Three straight passages lead through the insulated lid of a nitriding furnace: two for gas and one for a temperature probe 8 mm thick. One design serves all. Heights are from the underside of the lid's hot floor.

- The passage starts at 0 and ends level with the top of a connecting flange at 369 mm. The flange is 6 mm thick and bored 21.5 mm.
- The cool dome, from 321 to 329 mm, has a 21.5 mm hole and holds the passage in place.
- A bellows seals the passage to the floor. Its top collar, at 120 to 124 mm, is bored 21.5 mm; below that it is 34 mm inside.
- When hot, the floor and the bellows' foot move 5 mm sideways. They must not touch the passage.
- Lower end: ammonia at up to 650 °C and 5 kPa.
- Each gas flange carries pipework of about 70 N, which sits off centre and bends it with up to 3 N m.
- Yearly need: 120.

One end of this passage sits in hot ammonia and the other in a cool dome. A plain length of 310 pipe does the job, since 310 withstands the gas at 650 °C. It is sawn to 369 mm and needs no other machining.

Half-inch pipe, 21.3 mm outside with a 2.6 mm wall, enters the 21.5 mm holes of flange, dome and bellows closely enough to be welded there. Pipe of ordinary tolerance can be 0.3 mm over size and would jam, so it is ordered to ±0.1 mm on the outside. The dome fixes it; the bellows lets the floor move.

Within the bellows the gap is (34 − 21.3) / 2 = 6.35 mm. After the floor's 5 mm of movement 1.35 mm is left, so a noticeably thicker tube would be touched.

The tube runs on through the bellows to the floor's underside. The gas stream therefore stays in its bore and does not sweep the thin folds.

The 16.1 mm bore gives the probe 4 mm of room all round. The pipework's weight and bending add only 70 / 153 + 3,000 / 639 = 5 MPa.

The model, in CadQuery:

```python
"""Port tube."""

import cadquery as cq

G12 = dict(d=21.3, wall=2.6, thread=20.96, core=19, pitch=1.814, deep=13, reach=28, body=27, flats=24)  # half-inch pipe; this tube uses only the outside diameter d and the wall, and has no thread
FLANGE_Z = 2305
LID_T = 25
DOME_H = 52
LID_Z = FLANGE_Z + LID_T
TOP_Z = LID_Z + DOME_H
PLUG_FLOOR_T = 4
PLUG_LAYERS = 6
PLUG_LAYER_T = 50
FAN_SEAT_T = 25
PLUG_Z = TOP_Z - FAN_SEAT_T - PLUG_LAYERS * PLUG_LAYER_T - PLUG_FLOOR_T
PORT_Z = 2422


def ring(outside, inside, height):
    return cq.Workplane("XY").circle(outside / 2).circle(inside / 2).extrude(height)


r = G12["d"] / 2
wall = G12["wall"]
height = PORT_Z - PLUG_Z

result = ring(2 * r, 2 * (r - wall), height)
```
